This is the bottom cover of an underwater drone's electronics housing. The datum is the housing's axis at its lower rim; x is forward.

- Housing: 280 mm outside, 260 mm sealed bore, eight M4 threads at 135 mm radius.
- Outside: Doppler log at x = -84 and modem at x = 104, both on M16 stems with a 4 mm locating peg, 38 and 19 mm further forward. Skids take M5 at (±95, ±57), zinc anodes M5 at (48, ±34).
- Inside: eight motor controllers at 98 mm radius, every 45° from 22.5°, each with two M3 screws 32 mm apart. A board on four M3 at 46 mm radius, and pillars on four M4 at 84 mm, all at 45°.
- Carry the controllers' heat into the sea.
- 1.0 MPa outside, salt water.
- It must come off after months at sea.
- Ten a year.

A flat disc under 1.0 MPa, held at about 135 mm radius, is stressed to 1.24 x (135 / 18)² = 70 MPa when it is 18 mm thick. Round the sensor holes that may double, still about half the yield of 6061-T6. The thickness also lets blind threads enter from both faces: the deepest drilling is 13 mm, so none comes through. Aluminium takes the controllers' heat straight to the water.

The disc is turned, with a spigot 18 mm long that carries two 3 mm O-rings in radial grooves, squeezed by 20%. A short taper at its tip leads the spigot into the bore. The holes and the screw notches in the rim are then milled, and the piece is anodised, with the seats of the anodes and of the rim screws left bare so that they conduct: through these screws the anodes guard the rest of the housing too.

Two seals and some salt hold a cover firmly. Opposite scallops, 2 mm high under the rim, let two levers lift it off square.

CAD program (CadQuery, mm):

```python
"""Housing floor. Drawn with its wet face up, and turned over about x when fitted."""

from math import cos, sin, radians
import cadquery as cq

SIDES = (-1, 1)
CORNERS = [(1, -1), (1, 1), (-1, 1), (-1, -1)]
PITCH = {3: 0.5, 4: 0.7, 5: 0.8, 6: 1, 10: 1.5, 16: 1.5, 20: 1.5, 32: 1.5}
CLEAR = {3: 3.4, 4: 4.5, 5: 5.5}
TAP_RUNOUT = 3  # tap drill beyond the thread
HOUSING_D = 280
HOUSING_BORE = 260
FLOOR_T = 18
RIM_EDGE = 1
RIM_SCREWS = 8
RIM_SCREW_R = 135
RIM_GRIP = 7
RIM_NOTCH = 10
SPIGOT_L, SPIGOT_WALL, SPIGOT_PLAY = 18, 6, 0.16
CORD, GROOVES = 3, (5.5, 12)  # two radial O-rings, 20% squeeze
LEAD_IN = 2
LEAD_IN_R = 0.7
PRY_D, PRY_IN, PRY_H, PRY_TURNS = 20, 3, 2, (100, -80)  # opposite scallops under a cover's rim, for levering it off square
SENSOR_HOLE = 16.2
PEG_L = 4
PEG_HOLE = 4.1
PEG_R = 19
DVL_PEG_R = 38
DVL_AT = (-84, 0)
MODEM_AT = (104, 0)
SKID_Y = 57
SKID_SCREW_X = 95
BELLY_THREAD = 10
ANODE_X = 48
ANODE_Y = 34
ESC_R = 98
ESC_EARS = 32
ESC_TURNS = [-67.5, 67.5, 112.5, -112.5, -22.5, 22.5, 157.5, -157.5]
INNER_THREAD = 7.5
POWER_HOLE_R = 46
PILLAR_R = 84
PILLAR_THREAD = 9.5


def polar(r, turn):
    return r * cos(radians(turn)), r * sin(radians(turn))


def ring_of(r, count, start=0):
    return [polar(r, start + 360 * k / count) for k in range(count)]


def grid(centre, dx, dy):
    return [(centre[0] + sx * dx / 2, centre[1] + sy * dy / 2) for sx, sy in CORNERS]


def both_sides(points):
    return [(x, s * y) for s in SIDES for x, y in points]


def esc_ear(turn, side):
    (x, y), (dx, dy) = polar(ESC_R, turn), polar(side * ESC_EARS / 2, turn + 90)
    return x + dx, y + dy


ESC_POINTS = [esc_ear(turn, s) for turn in ESC_TURNS for s in SIDES]
POWER_POINTS, PILLAR_POINTS = ring_of(POWER_HOLE_R, 4, 45), ring_of(PILLAR_R, 4, 45)
FLOOR_PEGS = [(x + r, y) for (x, y), r in ((DVL_AT, DVL_PEG_R), (MODEM_AT, PEG_R))]
SKID_POINTS, ANODE_POINTS = grid((0, 0), 2 * SKID_SCREW_X, 2 * SKID_Y), both_sides([(ANODE_X, ANODE_Y)])


def bore(body, face, points, d, depth=None):
    return body.copyWorkplane(face).pushPoints(points).hole(d, depth)


def tapped(body, face, points, d, depth, runout=TAP_RUNOUT):
    body = bore(body, face, points, d, depth)
    return bore(body, face, points, d - PITCH[d], depth + runout)


def groove_size(seal_bore, cord):
    """Root diameter and width of a static radial O-ring groove."""
    return seal_bore - 1.6 * cord, 1.4 * cord


def groove(seal_bore, cord, z):
    root, width = groove_size(seal_bore, cord)
    return (
        cq.Workplane("XZ")
        .moveTo((root + seal_bore) / 4, z)
        .rect((seal_bore - root) / 2, width)
        .revolve(360, (0, 0, 0), (0, 1, 0))
    )


def end_cover(d, seal_bore, thick, recess, edge, screws, screw_r, screw, grip, notch):
    """A flange on z = 0 with its sealing spigot below, and screw notches in its rim."""
    r, inner = (seal_bore - SPIGOT_PLAY) / 2, seal_bore / 2 - SPIGOT_WALL
    cover = (
        cq.Workplane("XZ")
        .polyline([(0, thick), (d / 2 - edge, thick), (d / 2, thick - edge), (d / 2, 0), (r, 0), (r, LEAD_IN - SPIGOT_L),
                   (r - LEAD_IN_R, -SPIGOT_L), (inner, -SPIGOT_L), (inner, recess - SPIGOT_L), (0, recess - SPIGOT_L)])
        .close()
        .revolve(360, (0, 0, 0), (0, 1, 0))
    )
    for z in GROOVES:
        cover = cover.cut(groove(seal_bore, CORD, -z))
    seat = cq.Workplane("XY", origin=(0, 0, grip))
    notches = (
        cq.Workplane("XY", origin=(0, 0, grip))
        .polarArray(screw_r + notch / 2, 0, 360, screws)
        .slot2D(2 * notch, notch)
        .extrude(thick)
    )
    cover = bore(cover.cut(notches), seat, ring_of(screw_r, screws), CLEAR[screw], grip)
    pry_top = cq.Workplane("XY", origin=(0, 0, PRY_H))
    return bore(cover, pry_top, [polar((d + PRY_D) / 2 - PRY_IN, turn) for turn in PRY_TURNS], PRY_D, PRY_H)


wet_face = cq.Workplane("XY", origin=(0, 0, FLOOR_T))
inner_face = cq.Workplane(cq.Plane(origin=(0, 0, 0), xDir=(1, 0, 0), normal=(0, 0, -1)))

floor = end_cover(HOUSING_D, HOUSING_BORE, FLOOR_T, SPIGOT_L, RIM_EDGE, RIM_SCREWS, RIM_SCREW_R, 4, RIM_GRIP, RIM_NOTCH)
floor = bore(floor, wet_face, [DVL_AT, MODEM_AT], SENSOR_HOLE)
floor = bore(floor, wet_face, FLOOR_PEGS, PEG_HOLE, PEG_L + 1)
floor = tapped(floor, wet_face, SKID_POINTS + ANODE_POINTS, 5, BELLY_THREAD)
floor = tapped(floor, inner_face, ESC_POINTS + POWER_POINTS, 3, INNER_THREAD)
floor = tapped(floor, inner_face, PILLAR_POINTS, 4, PILLAR_THREAD)

result = floor
```
